We need the bowl that surrounds the filter cartridge in a photoresist dispense pump. It stands upright on the pump head and is never taken off it. The cartridge is changed from above.

Zero is the joint with the head. There the head's rim is Ø78 outside and Ø72 inside, with a pilot of Ø74.88, 1 mm high. The cartridge is Ø62 and runs from 10 mm below zero to 111 above.

The cap's flat underside rests at 101. Its spigot, Ø67.8, reaches 5.5 mm down, and a 69 x 2.5 O-ring seals against the underside. A hand ring with an M80 x 1.5 female thread, from 92 up, holds the cap. Another ring, Ø86 bore, must pass over the whole bowl.

Air must be able to rise to the cap. Pressure reaches 8.6 bar; the resist contains PGMEA and NMP. Make 300 a year.

The bowl is a tube with a thickened mouth. It is turned from heavy 316L tube, so thread, mouth and O-ring seat come from one chucking and run true.

The wall is 3 mm, equal to the head's rim, so the two melt evenly when welded. A Ø75 counterbore, 1 mm deep, centres the bowl on the pilot.

At the top the bore narrows from 72 to 68 mm. That makes a ledge for the O-ring and still passes the cartridge with 3 mm to spare all round. The narrowing is a taper, because a flat step would hold air. The O-ring's seat is 2 mm deep, which squeezes the 2.5 mm cord by 20%, and its Ø74.4 outer wall backs the ring against the pressure.

The M80 thread stands proud of the Ø78 tube and leaves 1.9 mm between its root and that seat. There the hoop stress is 0.86 x 37.2 / 1.9 = 17 MPa, low for 316L. Inside and out are electropolished after welding.

The part in FreeCAD (millimetres):

```python
"""Filter bowl."""

import FreeCAD as App
import Part
from FreeCAD import Vector

BOWL_THREAD = (80, 1.5)
WELD_Z = 206
BOWL_D = 78
BOWL_BORE = 72
BOWL_TOP = 307
BOWL_THREAD_L = 10.5
WELD_PILOT_D, WELD_PILOT_H = 75, 1  # centres the bowl, and melts into the seam
BOWL_MOUTH, BOWL_MOUTH_L, BOWL_TAPER_L = 68, 6, 4
CAP_GROOVE_D = 74.4
CAP_GROOVE_H = 2


def profile(*corners):
    """Half section of a round piece, from its (radius, z) corners."""
    points = [Vector(r, 0, z) for r, z in corners]
    return Part.Face(Part.makePolygon(points + points[:1]))


r, bore, crest, pilot, h = BOWL_D / 2, BOWL_BORE / 2, BOWL_THREAD[0] / 2, WELD_PILOT_D / 2, BOWL_TOP - WELD_Z
groove, mouth = CAP_GROOVE_D / 2, BOWL_MOUTH / 2
section = profile((bore, WELD_PILOT_H), (pilot, WELD_PILOT_H), (pilot, 0), (r - 0.6, 0), (r, 0.6), (r, h - BOWL_THREAD_L - 1),
                  (crest, h - BOWL_THREAD_L), (crest, h - 1), (crest - 1, h), (groove, h), (groove, h - CAP_GROOVE_H),
                  (mouth, h - CAP_GROOVE_H), (mouth, h - BOWL_MOUTH_L), (bore, h - BOWL_MOUTH_L - BOWL_TAPER_L))

result = section.revolve(Vector(0, 0, 0), Vector(0, 0, 1), 360)
Part.show(result)
```
